The upper front of a vacuum system's console leans back for its control panels. This bar forms the leaning edge at either side and carries part of the deck's load down to the front post.

- The front post is steel box tube, 50 mm deep and 25 mm wide. Its front edge ends 606 mm above the floor.
- The top bar has the same section and lies level, with its top face at 900 mm. Its front edge is 137 mm behind the post's front face.
- The line between these two edges leans 25° from the vertical. Both neighbours' ends are cut to halve the corner angle, and all outer faces run on flush.
- A side cover lies inside the frame. Its slanted edge is 53 mm behind the leaning line, measured square to it.
- Load: 2.5 kN downwards at the upper corner.
- Dry indoor room.
- 40 a year.

The bar has to turn two corners flush and carry 2.5 kN at an offset. I use the neighbours' section, S235 box tube 50 × 25 mm with a 3 mm wall, so the mitred ends meet wall to wall and can be welded all round. Sawing is all the shaping it needs.

The lower corner turns 25°, so that end is cut at 12.5°. The upper corner turns the remaining 65° to level, so that end is cut at 32.5°. The front face is 324 mm long, which is 294 mm of height divided by cos 25°.

The 50 mm side lies in the plane of bending. At the lower corner the moment is at most 2500 N × 137 mm = 343 N m. With a section modulus of about 4780 mm³, rounded corners allowed for, that gives 72 MPa, under a third of S235's yield. The 50 mm depth also leaves a 3 mm gap to the side cover.

The model, in build123d:

```python
"""Slope bar, drawn lying down: x runs up the slope from the lower corner, and y = 0 is the front face."""

import math
from build123d import *

BAR_D, BAR_W, BAR_WALL = 50, 25, 3  # box tube of the frame
DECK_Z = 900
SLOPE = 25
SIDE_KNEE_Z = 606
COS = math.cos(math.radians(SLOPE))
LOW = (Align.CENTER, Align.CENTER, Align.MIN)
CUT = Mode.SUBTRACT


def disc(d, z0, z1, at=((0, 0),), mode=Mode.ADD):
    with Locations(*[(x, y, z0) for x, y in at]):
        Cylinder(d / 2, z1 - z0, align=LOW, mode=mode)


def drill(d, z0, z1, at=((0, 0),)):
    disc(d, z0, z1, at, CUT)


def prism(points, z0, z1, plane=Plane.XY, mode=Mode.ADD):
    with BuildSketch(plane.offset(z0)) as outline:
        Polygon(*points, align=None)
    extrude(outline.sketch, amount=z1 - z0, dir=plane.z_dir, mode=mode)


def box_tube(length, width=BAR_W):
    """Along x; 50 deep from y = 0, and centred in z."""
    with BuildSketch(Plane.YZ) as section:
        with Locations((BAR_D / 2, 0)):
            RectangleRounded(BAR_D, width, BAR_WALL + 0.5)
            RectangleRounded(BAR_D - 2 * BAR_WALL, width - 2 * BAR_WALL, 0.5, mode=CUT)
    extrude(section.sketch, amount=length)


KNEE_MITRE = SLOPE / 2
BROW_MITRE = 45 - SLOPE / 2
length = (DECK_Z - SIDE_KNEE_Z) / COS
start = KNEE_MITRE
end = BROW_MITRE
width = BAR_W
holes = ()
hole = 18

with BuildPart() as bar:
    box_tube(length, width)
    if start or end:
        cut = [BAR_D * math.tan(math.radians(a)) for a in (start, end)]
        prism([(0, 0), (length, 0), (length - cut[1], BAR_D), (cut[0], BAR_D)], -width, width, mode=Mode.INTERSECT)
    if holes:
        drill(hole, -width, width, [(x, BAR_D / 2) for x in holes])

result = bar.part
```
